A sliding guard door weighing 5.0 kg hangs on two cords, and each cord needs a weight at its other end. Design that weight.

- Mass: 2.5 kg each, so the door stays where it is left.
- It slides up and down 505 mm on a fixed vertical rod of 8 mm diameter. Take the rod's axis as datum.
- The cord hangs parallel to the rod, 12 mm from it, and ends in an M6 stud 10 mm long, pointing down.
- The weight runs in a narrow sheet-metal duct inside an electrical cabinet. The nearest wall is 35 mm from the rod's axis. Height is not critical; up to 200 mm is free.
- It moves at hand speed, dry and without lubrication.

Twenty a year.

With walls 35 mm from the rod, the weight has to be slim and dense. Steel at 65 mm diameter leaves at least 2.5 mm all round, and 98 mm of height then gives 3,262 mm² x 98 x 7.85 g/cm³ = 2.5 kg. Aluminium would need almost three times the height, more than the 200 mm available.

I use bright free-cutting bar. Its outside stays as bought, so the lathe only faces the ends, breaks the edges by 1 mm and drills. The 8.5 mm bore is drilled from both ends because it is long for its diameter. Zinc plating keeps rust off.

The cord pulls 12 mm off the rod, so the weight tries to tilt. Over the 98 mm bore that costs only 25 x 12/98 = 3 N of side force, and the weight still slides freely. The M6 thread is 12 mm deep for the 10 mm stud, and 4.7 mm of steel remains between it and the bore.

CAD program (build123d, mm):

```python
"""Counterweight."""

import math
from build123d import *

CORE_D = 10.2
PITCH = {4: 0.7, 5: 0.8, 6: 1, 8: 1.25, 9.7: 0.907, 10: 1.5, 12: 1.75, 13.2: 1.337, 20: 1.5, 22: 1}
TAP_DRILL = {4: 3.3, 5: 4.2, 6: 5, 8: 6.8, 9.7: 8.8, 12: CORE_D, 20: 18.5}
WEIGHT_D = 65
WEIGHT_H = 98
WEIGHT_ROD_D = 8
CORD_OFFSET = 12
WEIGHT_BORE = WEIGHT_ROD_D + 0.5
TERMINAL_THREAD = 12
CENTRE = [(0, 0)]
STANDING = (Align.CENTER, Align.CENTER, Align.MIN)


def boss(d, start, end, spots=CENTRE, plane=Plane.XY, mode=Mode.ADD):
    """Cylinders square to a plane, between two heights over it."""
    with Locations(*[plane.location * Pos(u, v, min(start, end)) for u, v in spots]):
        Cylinder(d / 2, abs(end - start), align=STANDING, mode=mode)


def holes(d, start, end, spots=CENTRE, plane=Plane.XY):
    boss(d, start, end, spots, plane, Mode.SUBTRACT)


def blind_threads(d, mouth, end, spots=CENTRE, plane=Plane.XY):
    """Tapped holes, with the tap drill two and a half pitches deeper."""
    holes(d, mouth, end, spots, plane)
    holes(TAP_DRILL[d], mouth, end + math.copysign(2.5 * PITCH[d], end - mouth), spots, plane)


with BuildPart() as weight:
    boss(WEIGHT_D, 0, WEIGHT_H)
    chamfer(weight.edges().filter_by(GeomType.CIRCLE), 1)
    holes(WEIGHT_BORE, 0, WEIGHT_H)
    blind_threads(6, WEIGHT_H, WEIGHT_H - TERMINAL_THREAD, [(0, CORD_OFFSET)])

result = weight.part
```
